Each wheel of a classroom robot sits on a cross-shaped axle, which also carries a pointer outside the wheel. From the floor of the drive's blind socket, the rigid plastic sockets run from 0 to 7.9 mm in the drive, 8.1 to 15.9 in the wheel and 16.1 to 23.3 in the pointer, whose face is at 23.9; where they grip, they narrow to 4.75 mm over the arm tips and 1.82 mm between the flanks. We need 300,000 a year that pupils can push in and pull out by hand, with less than 40 N, and that carry the drive's 0.18 N m stall torque alone if the pins that normally share it are left out.

The stack of sockets sets the length: at 23.8 mm the axle rests on the drive's socket floor and ends 0.1 mm inside the pointer's face.

The grip comes from the section. It is 4.78 mm over the tips, 0.03 mm tight, while the 1.8 mm arms have 0.02 mm of freedom at the flanks. Only the tips rub, which keeps the push within a pupil's reach. Such small differences need a cavity held to 0.02 mm.

Taken as two crossed strips, the section has a torsion constant of about 15 mm⁴, so the stall torque gives 180 × 1.8 / 15 = 22 MPa in shear. Acetal carries that and slides without scuffing the sockets. The inner corners have 0.3 mm radii, and the ends are rounded by 1 mm to find the socket. The mould parts along two of the arms.

The part in CadQuery (millimetres):

```python
"""Wheel axle, along z about its middle; the end at z = -11.9 rests on the floor of the drive's socket."""

import cadquery as cq

M = 8  # module
PLAY = 0.1  # each end stops short of a whole number of modules by this
AXLE_D, AXLE_ARM, AXLE_END = 4.78, 1.8, 1


def cross(across, arm, length):
    return (
        cq.Workplane("XY")
        .box(across + 1, arm, length)
        .union(cq.Workplane("XY").box(arm, across + 1, length))
        .edges("|Z")
        .edges(cq.selectors.BoxSelector((-arm, -arm, -1), (arm, arm, 1)))
        .fillet(0.3)
        .intersect(cq.Workplane("XY").cylinder(length, across / 2))
    )


modules = 3

half = modules * M / 2 - PLAY
ends = (
    cq.Workplane("XY")
    .cylinder(2 * half, AXLE_D / 2 + 0.1)
    .faces("<Z or >Z")
    .edges()
    .fillet(AXLE_END)
)

result = cross(AXLE_D, AXLE_ARM, 2 * half).intersect(ends)
```
